The underside of a robot's base is closed by a round steel plate, 184 mm across and 3 mm thick. Coolant may stand on the floor below, so the joint needs a seal. Take the plate's centre as the datum.

The plate sits in a recess of 186 mm. Its seat is a lip with a bore of 168 mm; at each screw an ear, 14 mm across, widens the lip inward. Six M4 screws stand on a 168 mm circle, every 60°. Bosses on the ears, 7 mm across, hold the plate 1.3 mm off the lip.

The plate is taken off to reach a motor and its belt, and the seal should stay in the base. We need 3,000 a year.

I make the seal from 2 mm self-adhesive closed-cell foam, stuck to the lip. The bosses let the plate squeeze it to 1.3 mm, or by 35%, and no further.

It is a ring of 185 mm outside and 177 inside. The outside fits the 186 mm recess with half a millimetre to spare all round, and the 4 mm band lies wholly on the lip. The screws stand further in, so at each one an eye grows from the band: 5.7 mm in radius, which stays on the 7 mm radius of the ear. A 7 mm hole in it fits round the boss and also helps to place the ring by hand. The foam round the hole stops water that comes in past the screw's head and out between plate and boss. It can't stop what follows the thread, as the tapped holes go right through the lip. Thread lock on the screws seals those, and must be renewed each time the plate has been off.

The shape is flat, so a steel-rule die is all the tooling it needs.

The model, in build123d:

```python
"""Bottom gasket."""

import math
from typing import NamedTuple
from build123d import *

GASKET = 2
GASKET_LAND = 4
GASKET_STOP = {3: 6, 4: 7}  # a boss round each screw sets the gap
DRILL_POINT = 140
PITCH = {3: 0.5, 4: 0.7, 5: 0.8, 6: 1.0, 8: 1.25, 10: 1.5, 12: 1.0}
CLEARANCE = {3: 3.4, 4: 4.5, 5: 5.5, 6: 6.6, 10: 12}
FORE, LEFT, UP = Vector(1, 0, 0), Vector(0, 1, 0), Vector(0, 0, 1)
DOWN = -UP


def polar(radius, angle):
    return radius * math.cos(math.radians(angle)), radius * math.sin(math.radians(angle))


def facing(at, way, across=None):
    """A plane through a point. Its x lies along the part's x, or along y where the plane looks along x."""
    way = Vector(way).normalized()
    across = across or (LEFT if abs(way.X) > 0.5 and abs(way.Y) < 1e-6 else FORE)
    return Plane(at, x_dir=across - way * across.dot(way), z_dir=way)


def ring(plane, circle, count, start=None):
    start = 180 / count if start is None else start
    return tuple(plane.from_local_coords(polar(circle / 2, start + 360 * k / count)) for k in range(count))


def outline(circles, inset=0):
    """A face whose edge runs anticlockwise round circles (x, y, radius); a negative radius is a hollow curve."""
    arcs = [(Vector(x, y), r - inset) for x, y, r in circles]
    lines = []
    for (a, ra), (b, rb) in zip(arcs, arcs[1:] + arcs[:1]):
        turn = math.atan2((b - a).Y, (b - a).X) - math.acos((ra - rb) / (b - a).length)
        normal = Vector(math.cos(turn), math.sin(turn))
        lines.append((a + normal * ra, b + normal * rb))
    edges = []
    for (p, q), (following, _) in zip(lines, lines[1:] + lines[:1]):
        edges += [Edge.make_line(p, q), Edge.make_tangent_arc(q, q - p, following)]
    return Face(Wire(edges))


def turned(profile, plane=Plane.XY):
    """A solid of revolution about the plane's z from corners (diameter, z)."""
    section = Face(Wire.make_polygon([(d / 2, 0, z) for d, z in profile]))
    return Solid.revolve(section, 360, Axis.Z).moved(Location(plane))


class Holes(NamedTuple):
    """Holes of one size: "drill", "ream", "tap" or "spot" (flat-bottomed). "above" is what lies over their mouths."""
    name: str
    points: tuple
    way: Vector
    kind: str
    d: float
    deep: float
    through: bool = True
    above: float = 0
    flat: bool = False  # drilled with a flat drill, where a point would break through
    beyond: float = 0  # how much further the drill goes

    @property
    def drill(self):
        return round(self.d - 0.2, 1) if self.kind == "ream" else round(self.d - (PITCH[self.d] if self.kind == "tap" else 0), 2)

    @property
    def worked(self):
        """How deep the tap, reamer or drill cuts the full size."""
        return self.deep + self.through * (2 * PITCH[self.d] + 0.1 if self.kind == "tap" else 0.6)

    @property
    def drilled(self):
        return self.worked + self.beyond + {"tap": 1.6 * PITCH.get(self.d, 0), "ream": 0.6 if self.flat else 0.8}.get(self.kind, 0)

    @property
    def point(self):
        return 0 if self.kind == "spot" or self.flat else self.drill / 2 / math.tan(math.radians(DRILL_POINT / 2))

    def solids(self):
        pilot = [(self.drill, -self.worked), (self.drill, -self.drilled)] if self.drill < self.d else []
        profile = [(0, self.above), (self.d, self.above), (self.d, -self.worked), *pilot, (0, -self.drilled - self.point)]
        return [turned(profile, facing(p, self.way)) for p in self.points]

    def threads(self):
        return [{"male": False, "d": self.d, "pitch": PITCH[self.d], "from": list(p), "to": list(p - self.way * self.deep)} for p in self.points]


class Screws(NamedTuple):
    """A pattern of screws: the points under their heads, the way to the driver, and what they clamp."""
    name: str
    points: tuple
    way: Vector
    m: int
    length: float
    grip: float
    button: bool = False
    locked: bool = True  # medium thread lock, which also seals a hole that goes through
    washer: float = 0  # a steel ring so thick lies on the points, and the heads on it

    @property
    def piece(self):
        return self.name + ", thread lock" * self.locked

    @property
    def engaged(self):
        return self.length - self.grip - self.washer

    def placed(self, place):
        plane = Plane(place)
        return self._replace(points=tuple(plane.from_local_coords(p) for p in self.points), way=plane.from_local_coords(self.way) - plane.origin)

    def within(self, place):
        return self.placed(place.inverse())

    def tapped(self, wall=None, above=0.2):
        """The tapped holes: through a wall of that thickness, or blind."""
        deep = wall or round(self.engaged + 1.6 * PITCH[self.m] + 0.2, 1)
        return Holes(self.name, tuple(p - self.way * self.grip for p in self.points), self.way, "tap", self.m, deep, bool(wall), above)

    def clear(self, wall=None, from_tip=False, above=0.2):
        """The clearance holes, drilled from the side of the heads or of the tips."""
        wall = wall or self.grip
        points = tuple(p - self.way * wall * from_tip for p in self.points)
        return Holes(self.name, points, -self.way if from_tip else self.way, "drill", CLEARANCE[self.m], wall, True, above)

    def spotted(self, d, high):
        """Spot faces or counterbores for the heads."""
        return Holes(self.name, tuple(p + self.way * high for p in self.points), self.way, "spot", d, high, False)


BOTTOM_D, BOTTOM_THICK, BOTTOM_CIRCLE = 184, 3, 168
BOTTOM_SCREWS = Screws("Bottom plate screw", ring(Plane.XY, BOTTOM_CIRCLE, 6, 0), DOWN, 4, 10, BOTTOM_THICK, button=True)


def outward(screws):
    return [(p.X, p.Y, math.degrees(math.atan2(p.Y, p.X))) for p in screws.points]


outer = Face(Wire.make_circle(BOTTOM_D / 2 + 0.5))
inner = Face(Wire.make_circle(BOTTOM_D / 2 + 0.5 - GASKET_LAND))
spots = outward(BOTTOM_SCREWS)
m = 4

eye = GASKET_STOP[m] / 2 + 2.2
with BuildPart() as piece:
    with BuildSketch():
        add(outer)
        add(inner, mode=Mode.SUBTRACT)
        for x, y, toward in spots:
            with Locations((x, y)):
                add(Rot(0, 0, toward) * outline([(0, 0, eye), (12, 0, eye + 1)]))
        add(outer, mode=Mode.INTERSECT)
        with Locations(*[(x, y) for x, y, _ in spots]):
            Circle(GASKET_STOP[m] / 2, mode=Mode.SUBTRACT)
    extrude(amount=GASKET)

result = piece.part
```
